Turns the ball of a long-neck water valve from a handle in front of a wall. Heights from ball centre; it is fitted from above.

- Ball: slot 5.6 wide, 14.6 long, floor at 8.3; along the pipe when shut.
- Body: 10.0 bore from 12.5 to 18; above it a 13 mm pocket, 6 deep, with two opposite solid corners, faces 3.55 from the axis, as quarter-turn stops; then a 13 mm clear neck.
- Neck extension: lower end at 27.5, bore 10.2, with a 1.0 mm thrust washer under it.
- Packing: 13 mm box, 62 to 66.7; nut above it, bore 10.2, top at 80.5.
- Handle: underside at 82, 3 thick, hole 10.15 with flats 5.65 apart, facing along the pipe when shut; then a 1.2 washer, bore 10.1 to clear the stem's cone, and an M8 nut 5 high.
- 41 bar must not eject it with the packing removed.
- Torque 8 N m. Drinking water. 60,000 a year.

Pressure lifts the stem with 4.1 × 78.5 = 322 N. A 12.7 mm collar passes the neck but not the extension's 10.2 mm bore, so it holds with the packing out. It has 0.15 mm of end play.

Under the collar an 11.6 mm lug with flats 7 mm apart meets the stops. It also rests on the pocket floor at 18, which keeps the 5.5 mm tang 0.15 mm off the ball. A 9.95 mm journal guides the foot and a 10 mm shank runs in the packing. Between collar and packing the stem is 9 mm, clear of the bore; at 8 N m that section sees 56 MPa in torsion. The tang and the handle's drive, both 5.5 mm across flats, are weaker and see about 115 MPa. That takes a yield strength of 115 / 0.58 = 198 MPa, so the rod is ordered drawn, with at least 250 MPa; soft annealed rod, at about 170 MPa, would start to twist for good.

Flats 5.5 mm apart start at a shoulder at 82 and drive the handle's full thickness. A 45° cone above leads packing and handle on.

It is turned from lead-free brass C46500 rod, held on a centre because it is 83 mm long. All running diameters come from one chucking; the flats are milled afterwards.

CAD program (CadQuery, mm):

```python
"""Stem."""

import cadquery as cq

EDGE = 0.3  # small chamfers
NECK_TOP = 34.5
NECK_CORE_L = 10.5
STOP_FLATS = 7.0
STOP_DEPTH = 6.0
STEM_BORE = 10.0
STOP_FLOOR = NECK_TOP - NECK_CORE_L - STOP_DEPTH
SLOT_W = 5.6
SLOT_FLOOR = 8.3
EXT_L = 42.5
EXT_SPIGOT = 7.0
BOX_DEPTH = 15.0
EXT_TOP = NECK_TOP + EXT_L
THRUST_T = 1.0
PACKING_Z = EXT_TOP - BOX_DEPTH
TIP_D = 8.0
TIP_LEAD = 0.8
FLATS = 5.5
STEM_TOP = 91.6
HANDLE_Z, STRIP_T = 82.0, 3.0  # the shoulder that the handle is clamped on; the flats drive its whole thickness
STEM_D, WAIST_D, WAIST_TOP, JOURNAL_D = 10.0, 9.0, PACKING_Z - 4, STEM_BORE - 0.05
TIP_RELIEF, TIP_ROOT, UNDERCUT_D = 1.1, 6.4, 9.5  # thread relief, and an undercut as wide over the journal
DRIVE_TOP = HANDLE_Z + STRIP_T
CONE_TOP = DRIVE_TOP + (STEM_D - TIP_D) / 2  # a 45 degree cone leads handle, packing and extension on
TANG_W, TANG_Z = SLOT_W - 0.1, (SLOT_FLOOR + 0.15, 12.3)
COLLAR_D, COLLAR_H, LUG_D, END_PLAY = 12.7, 2.0, 11.6, 0.15
COLLAR_TOP = NECK_TOP - EXT_SPIGOT - THRUST_T - END_PLAY
PILOT_TOP = COLLAR_TOP + THRUST_T  # centres the thrust washer

journal, undercut, lug, collar, waist, shank, root, tip = (
    d / 2 for d in (JOURNAL_D, UNDERCUT_D, LUG_D, COLLAR_D, WAIST_D, STEM_D, TIP_ROOT, TIP_D))
low, under = STOP_FLOOR - TIP_RELIEF, COLLAR_TOP - COLLAR_H
stem = (
    cq.Workplane("XZ")
    .polyline([
        (0, TANG_Z[0]), (journal - EDGE, TANG_Z[0]), (journal, TANG_Z[0] + EDGE), (journal, low), (undercut, low),
        (undercut, STOP_FLOOR), (lug, STOP_FLOOR), (lug, under), (collar, under), (collar, COLLAR_TOP),
        (shank, COLLAR_TOP), (shank, PILOT_TOP), (waist, PILOT_TOP + 1), (waist, WAIST_TOP), (shank, WAIST_TOP + 1),
        (shank, DRIVE_TOP), (tip, CONE_TOP), (root, CONE_TOP), (root, CONE_TOP + TIP_RELIEF), (tip, CONE_TOP + TIP_RELIEF),
        (tip, STEM_TOP - TIP_LEAD), (tip - TIP_LEAD, STEM_TOP), (0, STEM_TOP),
    ])
    .close()
    .revolve(360, (0, 0, 0), (0, 1, 0))
)
# Pairs of flats: the tang for the ball, the stop under the collar, the drive for the handle
for width, angle, bottom, top in ((TANG_W, 0, *TANG_Z), (STOP_FLATS, 90, STOP_FLOOR, under), (FLATS, 90, HANDLE_Z, STEM_TOP)):
    stem = stem.cut(
        cq.Workplane("XY", origin=(0, 0, bottom))
        .polarArray((width + COLLAR_D) / 2, angle, 360, 2)
        .rect(COLLAR_D, COLLAR_D)
        .extrude(top - bottom)
    )

result = stem
```
